- Carries motor, brake and upper end stop of a belt-driven vertical screw; 50 a year.
- Datum: the screw's axis. The belt runs below the plate, motor and brake stand on top.
- Motor: 51 mm to the rear, pilot 38.1 mm, M4 bolts on a 47.14 mm square, flange 5 mm. It must shift 1.5 mm each way to tension the belt. With the belt on, only the top can be reached.
- Brake: spigot 19.95 mm on the axis, M3 screws 23 mm to each side. The screw's pulley has an 18 mm hub that rises 7 mm into the plate.
- Head sides stand 51 mm to each side; their M4 screws enter 6 and 64 mm to the rear.
- A window lies 83.5 mm to the rear, a cover 22 mm ahead.
- Buffer below, M4 stud, 36 mm left and 6.5 mm to the rear: blows of 400 N.
- Terminal strip on top: M3 at 38 mm right, 10 mm ahead and 42 mm to the rear. An 8 mm grommet hole for a cable is needed near the right rear.

Tensioning from above settles the underside. The motor's bolts pass down through 4.5 mm slots into nuts that slide in grooves 7.2 mm wide and 5 mm deep. The groove's walls hold the nuts by their flats, so no spanner is needed below. The pilot's hole is a slot too, 38.2 mm wide, which guides the motor straight as it is drawn back.

The grooves leave 5 mm under the motor's flange, and the edges take M4 threads for the sides; both lead to a 10 mm plate. It is 102 x 104 mm and fills the space between the sides.

A 20 mm bore on the screw's axis centres the brake and clears the pulley's hub by 1 mm all round. The buffer's blind thread sits 15 mm from the left side, so its 400 N bends the plate little.

The plate is milled from 6061, slots and bore from below in one set-up, which keeps the belt's centres true.

The model, in CadQuery:

```python
"""Motor plate. The origin lies 16 mm ahead of the screw's axis and 461 mm below the plate's underside; x is right, y ahead, z up."""

import cadquery as cq

UP = (0, 0, 1)
DOWN = (0, 0, -1)
RIGHT = (1, 0, 0)
AHEAD = (0, 1, 0)
BOTH = (1, -1)
PITCH = {3: 0.5, 4: 0.7}
CLEARANCE = {4: 4.5}

MOTOR_BOLTS = 47.14
PILOT = 38.1
MOTOR_WALL = 10
BUFFER_THREAD = 7.1
WEB_Y = -81
WING_TOP = 35
HEAD_W = 122
HEAD_SIDE = 10
HEAD_REAR = -103
HEAD_FRONT = 6
HEAD_IN = HEAD_W / 2 - HEAD_SIDE
HEAD_BACK = WEB_Y + WING_TOP
BACK_T = 8
Z_SEAT = HEAD_BACK + BACK_T
SCREW_RISE = 22
Z_CENTRES = 51
MOTOR_PLATE_Z = 461
PLATE_TOP = MOTOR_PLATE_Z + MOTOR_WALL
BELT_TAKE_UP = 1.5
TOP_BUFFER = (-36, Z_SEAT + 15.5, MOTOR_PLATE_Z)
SCREW_Y = Z_SEAT + SCREW_RISE
Z_MOTOR = (0, SCREW_Y - Z_CENTRES, MOTOR_PLATE_Z)
NUT_SLOT = 5  # the Z motor's nuts slide in slots under the plate, so that its belt is tensioned from above
BRAKE, PLATE_HOLE = (0, SCREW_Y, PLATE_TOP), (44, -69)
HEAD_STRIP = (38, -32, PLATE_TOP)


def blind_thread(m, depth, plane, points):
    thread = cq.Workplane(plane).pushPoints(points).circle(m / 2).extrude(-depth)
    core = cq.Workplane(plane).pushPoints(points).circle((m - PITCH[m]) / 2).extrude(-depth - 1.6 * PITCH[m])
    return thread.union(core)


def tap(m, length, grip, plane, points):
    """grip is what the screw clamps; points lie at the thread's mouth."""
    return blind_thread(m, length - grip + 1.6 * PITCH[m], plane, points)


plate = (
    cq.Workplane("XY", origin=(0, 0, MOTOR_PLATE_Z))
    .moveTo(0, (HEAD_REAR + 4 + HEAD_FRONT - 1) / 2)
    .rect(2 * HEAD_IN, HEAD_FRONT - 1 - (HEAD_REAR + 4))
    .extrude(MOTOR_WALL)
)

# centres the brake
plate = plate.cut(cq.Workplane("XY", origin=BRAKE).circle(20 / 2).extrude(-MOTOR_WALL))
plate = plate.faces(">Z").edges("%CIRCLE").chamfer(0.5)

# NEMA 23, slotted to tension the belt; the M4 nuts are held by their flats
motor = cq.Workplane("XY", origin=Z_MOTOR)
pilot = motor.slot2D(2 * BELT_TAKE_UP + PILOT + 0.1, PILOT + 0.1, 90).extrude(MOTOR_WALL)
plate = plate.cut(pilot)
for width, depth, longer in ((CLEARANCE[4], MOTOR_WALL, 0), (7.2, NUT_SLOT, 3)):
    slots = (
        cq.Workplane("XY", origin=Z_MOTOR)
        .rarray(MOTOR_BOLTS, MOTOR_BOLTS, 2, 2)
        .slot2D(2 * BELT_TAKE_UP + longer + width, width, 90)
        .extrude(depth)
    )
    plate = plate.cut(slots)

plate = plate.cut(blind_thread(4, BUFFER_THREAD, cq.Plane(TOP_BUFFER, RIGHT, DOWN), [(0, 0)]))
plate = plate.cut(
    cq.Workplane("XY", origin=(0, 0, MOTOR_PLATE_Z)).moveTo(*PLATE_HOLE).circle(8 / 2).extrude(MOTOR_WALL)
)

plate = plate.cut(tap(3, 8, 3, cq.Plane(BRAKE, RIGHT, UP), [(-23, 0), (23, 0)]))
plate = plate.cut(tap(3, 6, 2, cq.Plane(HEAD_STRIP, RIGHT, UP), [(0, -26), (0, 26)]))
for s in BOTH:
    side = cq.Plane((s * HEAD_IN, 0, MOTOR_PLATE_Z + MOTOR_WALL / 2), AHEAD, (s, 0, 0))
    plate = plate.cut(tap(4, 16, HEAD_SIDE, side, [(-80, 0), (-22, 0)]))

result = plate
```
